- Long middle piece of a drive shaft inside a robot's forearm, between a motor and a wrist gear.
- Each end takes a hardened splined end piece, pressed 12 mm deep and welded. Its plug is ground 0.02 mm over the bore that you choose, and its collar is turned to your outside diameter.
- Distance between the two collars: 854 mm. Distance between the middles of the two splines, which carry the shaft: 936 mm.
- Torque 11 Nm, 21 Nm at peak; speed up to 5,070 rpm, in both directions.
- Room: a passage 49 mm across. Toward the wrist, another motor's housing stands beside the tube, 24 mm from the shaft's axis. On one of the two shafts, 170 mm from the tube's motor end, the edge of a cast boss comes to 23.8 mm from the axis. Dry, closed space.
- Two per robot, 2,000 a year.

Speed decides this piece, not torque. Over 936 mm a solid 20 mm bar would whirl at about 2,800 rpm, far below the 5,070 it must run at. A thin tube puts its material where it stiffens: 42 mm outside and 39 inside gives about 8,000 rpm on rigid supports. Real splines and bearings give way a little, so the true figure will be lower and has to be measured. In the 49 mm passage 3.5 mm stays free to the wall, 3 mm to the housing of the motor beside it, and 2.8 mm to the cast boss.

Strength is no issue. At the thinnest wall, 1.3 mm, 21 Nm causes about 6 MPa of shear. Plain S355 is enough, and it welds well.

I start from drawn tube. Its bore is not true enough for a press fit, so both ends are bored to 39.4 mm, 13 deep, which leaves 1 mm beyond the plug. Small chamfers lead the plugs in. The welded shaft goes out to be straightened and balanced.

The part in CadQuery (millimetres):

```python
"""Connecting shaft."""

import cadquery as cq

LEAD_IN = 0.5  # chamfer on shaft ends
TUBE_SOCKET = (39.4, 13)

d, length = 42, 854
bore = 39

result = (
    cq.Workplane("XY")
    .circle(d / 2)
    .circle(bore / 2)
    .extrude(length)
    .faces("<Z")
    .workplane()
    .circle(TUBE_SOCKET[0] / 2)
    .cutBlind(-TUBE_SOCKET[1])
    .faces(">Z")
    .workplane()
    .circle(TUBE_SOCKET[0] / 2)
    .cutBlind(-TUBE_SOCKET[1])
    .faces("<Z or >Z")
    .edges()
    .chamfer(LEAD_IN)
)
```
